- Datum: the axis of a shoulder servo, and the servo's front face, which looks outward from the robot's chest.
- Job: hold that servo between the front and back plates of the torso.
- Servo: 32 mm wide, with four M2 threads in its front face, 13 mm either side of the axis, 2 and 28.5 mm below it. Its 20 mm horn turns on the axis and ends 3.75 mm in front of the face.
- A thrust plate and shim lie against this part, round the horn, and need 2.2 mm of that depth.
- Torso plates: inner faces 23 mm ahead of the axis and 23 mm behind. Their M2 screws enter from outside, 1.5 mm above and 26.5 mm below the axis, 5 mm inward of the servo's front face.
- Above: a deck, its underside 14 mm over the axis.
- Load: 4.1 N m about the axis and 8.2 N m of tilt from the arm.
- 80 a year.

Only 3.75 mm lies between servo face and horn face, and the thrust parts need 2.2 of it. Sheet of 1.5 mm fits, so the part is a shallow channel of 5052, laser-cut and bent.

Its web lies flat on the servo, with a 21 mm hole that clears the horn by 0.5 mm all round. Apart from the case screws, the web is plain round the horn, as a seat for the thrust plate. Four case screws share the turning load: 4.1 N m at 18.6 mm is 55 N each.

The two flanges turn inward and lie on the torso plates, 46 mm apart outside. They are 10 mm deep, enough for a 4.2 mm hole on the screw line at 5 mm. Self-clinching nuts go in those holes, because the servo blocks a spanner. The edge of each hole is only 1.4 mm from the start of the bend, where 3 mm, twice the sheet, would keep it round; cut at full size in the flat, it would be pulled oval and the nut would not hold. So the laser cuts only 2 mm pilots there, which are drilled and reamed to 4.2 mm after bending. A pilot's edge is 2.5 mm from the bend and may still be pulled a little, but the drill and reamer take off another 1.1 mm all round and leave the hole true. The model shows the finished holes, and unfolds with them at 4.2 mm; the flat pattern for the laser must be given the pilots in their place. The web is 46.5 mm tall, from the deck down past the lower servo screws, which ties the plates together along the whole servo.

The part in OpenSCAD (millimetres):

```openscad
// Torso side. Carries a shoulder pitch servo: x along the robot, y upward from the shoulder axis.

$fn = 96;

SHEET = 1.5;
BEND_R = SHEET;
M2_FREE = 2.2;
CLINCH_D = 4.2;  // shank of the M2 self-clinching nuts
SERVO_H = 32.5;
FACE = SERVO_H / 2;
TAIL_HOLE = 28.5;
NOSE_HOLE = 2;
HOLE_Y = 13;
CASE_HOLES = [for (x = [TAIL_HOLE, NOSE_HOLE], y = [HOLE_Y, -HOLE_Y]) [x, y]];
HORN_FACE = 20;
HORN_WAY = 21;
SHOULDER_Z = 106.5;
PITCH_HORN_X = 55;
PITCH_X = PITCH_HORN_X - HORN_FACE;
TORSO_HALF = 21.5;
TORSO_TOP = 122;
TORSO_LOW = 74;
SIDE_SCREW_X = 46.25;
SIDE_SCREW_Z = [80, 108];
TORSO_FLANGE = 10;
CORNER_R = 2;
eps = 0.01;

low = TORSO_LOW - SHOULDER_Z;
high = TORSO_TOP - SHEET - SHOULDER_Z;

module bores(d, points) {
    for (p = points) translate(p) circle(d = d);
}

// One skin of the bent sheet, at radius r about the bend axes, running up past the flanges.
module skin(r) {
    hull()
        for (x = [-1, 1] * (TORSO_HALF - BEND_R), z = [BEND_R, 2 * TORSO_FLANGE])
            translate([x, z]) circle(r);
}

// The bent sheet from the end: floor, two bends and two cheeks.
module section() {
    difference() {
        skin(BEND_R + SHEET);
        skin(BEND_R);
    }
}

// The sheet from the side (y, z), with the cheeks' rounded corners and nut holes.
module cheek() {
    difference() {
        hull() {
            translate([low, -SHEET - eps]) square([high - low, SHEET]);
            for (y = [low + CORNER_R, high - CORNER_R])
                translate([y, TORSO_FLANGE - CORNER_R]) circle(CORNER_R);
        }
        // finished size: 2 mm pilots in the flat, drilled and reamed after bending
        bores(CLINCH_D, [for (z = SIDE_SCREW_Z) [z - SHOULDER_Z, PITCH_X + FACE - SIDE_SCREW_X]]);
    }
}

difference() {
    intersection() {
        translate([0, high + eps, 0]) rotate([90, 0, 0])
            linear_extrude(high - low + 2 * eps) section();
        rotate([90, 0, 90])
            linear_extrude(2 * (TORSO_HALF + SHEET + eps), center = true) cheek();
    }
    translate([0, 0, -SHEET - eps]) linear_extrude(SHEET + 2 * eps) {
        bores(HORN_WAY, [[0, 0]]);
        bores(M2_FREE, [for (p = CASE_HOLES) [p[1], -p[0]]]);
    }
}
```
